The front of a patrol robot's tower needs a skin, ten a year, that leans back 22° and covers a laser scanner and a computer indoors. With x from the midline, y rearward from mid-wheelbase and z from the ground, it fixes to two slotted posts whose outer faces lie at x = ±146 with their middles at y = −85, and stands just clear of a deck at z = 636 that falls from y = −350 to z = 602 at y = −482. The scanner looks out at z = 760 through a framed opening 28 mm high and up to 258 mm wide, whose cover plate has eight M3 screws at x = ±52 and ±136, z = 713 and 884; a 22 mm call button and a microphone sit above it, and a separate cap closes the top at z = 1108. Up to z = 885 the posts' outer faces are taken up by side panels 2.3 mm thick, whose front edges lie at y = −100.

At ten a year the skin has to come from flat sheet, so the nose is made of plane facets: an 84 mm wide ridge, two cheeks and two side walls, folded from one piece of 1.9 mm 5052 and painted.

The side walls lie flat on the posts' outer faces from z = 888 up, 3 mm over the side panels; below that they end ahead of them, by 8 mm at the top and 162 mm at the foot. Two M5 screws a side, at z = 900 and 932, hold the whole skin, so it draws off forwards. The foot of the cheeks stops 1.2 mm over the deck at its outer edge and 0.8 mm at its inner one, as the sheet leans, and the ridge runs on down to z = 604, following the deck's fall.

The scanner slot is cut 1 mm larger all round than the cover's opening, so the cover alone sets the visible edge. The slot crosses two bends; small bridges hold it together during folding and are milled out afterwards. Clinched nuts take the cover's M3 screws, since 1.9 mm is thin for a thread. The button has a 22.3 mm hole, and the microphone five 2 mm holes.

CAD program (build123d, mm):

```python
"""Nose."""

import math
from build123d import *

X, Y, Z, ORIGIN = Vector(1, 0, 0), Vector(0, 1, 0), Vector(0, 0, 1), (0, 0, 0)
ADD = Mode.ADD
CUT = Mode.SUBTRACT
SIDES = (1, -1)


def both(*points):
    """Points of the left side, then their mirror images."""
    return [(s * p[0], *p[1:]) for s in SIDES for p in points]


def whole(*half):
    """A symmetric outline from its left half."""
    return [*half, *((-p[0], *p[1:]) for p in reversed(half))]


def corners(width, depth, z=0, at=(0, 0)):
    return [(at[0] + a * width / 2, at[1] + b * depth / 2, z) for a in SIDES for b in SIDES]


def spot(at, way=Z, across=None):
    """A place whose z points along way; its x lies level unless across is given."""
    way = Vector(way).normalized()
    return Plane(at, across or (X if abs(way.Z) > 0.999 else Z.cross(way)), way).location


def on(place, points):
    """Points of a piece, as they lie once it stands at that place."""
    return [tuple((place * Pos(p)).position) for p in points]


SKIN = 1.9
SEAM = 0.4
CLINCH = {3: (4.2, 6.3, 1.5), 4: (5.4, 7.9, 2), 5: (6.4, 8.7, 2), 6: (8.7, 11, 4)}  # self-clinching nuts: hole, body, height
DECK_TOP = 636
BROW_Z = 602
POST = 30
POST_X = 131
POST_FRONT = -85
FRAME_X, FRAME_FRONT = POST_X + POST / 2, POST_FRONT - POST / 2
PANEL_Z = 760
PANEL_H = 250
RAKE = 22
NOSE_X, NOSE_TOP, NOSE_REAR = FRAME_X + SKIN, 1108, -59
RIDGE = (42, -468)
CHEEK = (NOSE_X, -324)
NOSE_SCREWS = (900, 932)
VISOR_Z = (704, 893)
SLOT_X = (116, 129)
SLOT_Z = (746, 774)
CALL_Z, MICROPHONE_Z = 945, 978


def several(at):
    return at if isinstance(at, list) else [at]


def rod(at, way, d, length, mode=ADD):
    """A round boss from each point."""
    add([Solid.make_cylinder(d / 2, length, Plane(spot(p, way))) for p in several(at)], mode=mode)


def bore(at, way, d, depth):
    rod(at, way, d, depth, CUT)


def pierce(at, way, d, reach=10):
    """Holes through a wall, reaching both ways from each point."""
    bore([Vector(p) - Vector(way).normalized() * reach for p in several(at)], way, d, 2 * reach)


def outline(points, radius=0):
    face = Face(Wire.make_polygon([Vector(*p) for p in points]))
    return face.fillet_2d(radius, face.vertices()) if radius else face


def fold(t, inward, *facets, without=(), radius=None):
    """Bent sheet, with an inside radius of t unless one is given, from the corners of its outer facets.

    The metal lies inward of the first facet. Each further one is bent from the earliest with which it shares an edge;
    other shared edges are seams. What lies in the solids of without is cut out of the flat.
    """
    rings, radius = [[Vector(*p) for p in f] for f in facets], radius or t
    sides = lambda ring: list(zip(ring, ring[1:] + ring[:1]))
    normal = lambda ring: sum((a.cross(b) for a, b in sides(ring)), Vector()).normalized()
    same = lambda a, b: (a - b).length < 1e-4
    shared = lambda i, j: [(m, n, same(a, c)) for m, (a, b) in enumerate(sides(rings[i])) for n, (c, d) in enumerate(sides(rings[j])) if same(a + b, c + d)]
    if normal(rings[0]).dot(inward) < 0:
        rings[0].reverse()
    setback, bends = [[0] * len(ring) for ring in rings], []
    for j in range(1, len(rings)):
        parent, *beside = [i for i in range(j) if shared(i, j)]
        if shared(parent, j)[0][2]:
            rings[j].reverse()
        for i in (parent, *beside):
            m, n, _ = shared(i, j)[0]
            a, b = sides(rings[i])[m]
            angle = normal(rings[i]).get_angle(normal(rings[j]))
            outside = normal(rings[j]).cross(normal(rings[i])).dot(b - a) > 0
            tangent = math.tan(math.radians(angle / 2))
            setback[i][m] = setback[j][n] = tangent * (radius + t * outside) if i == parent else tangent * t * outside + SEAM / 2
            if i == parent:
                bends.append((i, j, a, b, angle, outside, setback[i][m]))
    faces = []
    for ring, backs in zip(rings, setback):
        lines = [(a + normal(ring).cross(b - a).normalized() * back, (b - a).normalized()) for (a, b), back in zip(sides(ring), backs)]
        points = [p + u * ((q - p).cross(v).dot(normal(ring)) / u.cross(v).dot(normal(ring))) for (p, u), (q, v) in sides(lines)]
        face = Face(Wire.make_polygon(points))
        faces.append(face.cut(*without).faces() if without else face.faces())
    solids = [Solid.extrude(face, normal(ring) * t) for ring, some in zip(rings, faces) for face in some]
    for i, j, a, b, angle, outside, back in bends:
        along, up = (b - a).normalized(), normal(rings[i])
        ends = lambda k: [sorted((e @ u - a).dot(along) for u in (0, 1)) for e in faces[k].edges() if all(abs((e @ u - a).cross(along).length - back) < 1e-4 for u in (0, 1))]
        for start, end in [(max(p[0], q[0]), min(p[1], q[1])) for p in ends(i) for q in ends(j)]:
            if end > start:
                root = a + along * start + up.cross(along) * back
                strip = Face(Wire.make_polygon([root, root + along * (end - start), root + along * (end - start) + up * t, root + up * t]))
                solids.append(Solid.revolve(strip, angle, Axis(root + up * (t + radius), -along) if outside else Axis(root - up * radius, along)))
    add(solids[0].fuse(*solids[1:], tol=1e-5))


RIDGE_FACING = (-Y).rotate(Axis.X, -RAKE)


def raked(edge, z, side=1):
    """The point at height z of an edge that leans back."""
    return side * edge[0], edge[1] + (z - DECK_TOP) * math.tan(math.radians(RAKE)), z


def on_cheek(x):
    return x, RIDGE[1] + (x - RIDGE[0]) * (CHEEK[1] - RIDGE[1]) / (CHEEK[0] - RIDGE[0])


def cheek_facing(side):
    foot = Vector(raked(RIDGE, 0, side))
    return (Vector(raked(CHEEK, 0, side)) - foot).cross(Vector(raked(RIDGE, 1, side)) - foot).normalized() * side


VISOR_SCREWS = [(raked(on_cheek(x), z, s), cheek_facing(s)) for s in SIDES for x in (52, 136) for z in (VISOR_Z[0] + 9, VISOR_Z[1] - 9)]


def lidar_slot(margin):
    slot = outline(whole((SLOT_X[0] + margin, SLOT_Z[0] - margin), (SLOT_X[1] + margin, SLOT_Z[1] + margin)))
    return Solid.extrude(Plane.XZ * slot, -Y * 600)


with BuildPart() as nose:
    tip, foot = BROW_Z + 2, DECK_TOP + 1.2
    cheeks = [[raked(RIDGE, tip, s), raked(on_cheek(128), foot, s), raked(CHEEK, foot, s), raked(CHEEK, NOSE_TOP, s), raked(RIDGE, NOSE_TOP, s)] for s in SIDES]
    inner = [(NOSE_REAR, NOSE_TOP), (NOSE_REAR, PANEL_Z + PANEL_H / 2 + 3), (FRAME_FRONT - 8, PANEL_Z + PANEL_H / 2 + 3), (-180, 840), (-262, foot)]
    walls = [[raked(CHEEK, foot, s), raked(CHEEK, NOSE_TOP, s), *((s * NOSE_X, y, z) for y, z in inner)] for s in SIDES]
    fold(SKIN, Y, whole(raked(RIDGE, tip), raked(RIDGE, NOSE_TOP)), *cheeks, *walls, without=[lidar_slot(1)])
    pierce(raked((0, RIDGE[1]), CALL_Z), RIDGE_FACING, 22.3)  # IEC 60947 panel hole
    pierce(on(spot(raked((0, RIDGE[1]), MICROPHONE_Z), RIDGE_FACING), [ORIGIN, *corners(6, 6)]), RIDGE_FACING, 2)
    for at, way in VISOR_SCREWS:
        pierce(at, way, CLINCH[3][0], 3)
    pierce(both(*[(NOSE_X, POST_FRONT, z) for z in NOSE_SCREWS]), X, 6)

result = nose.part
```
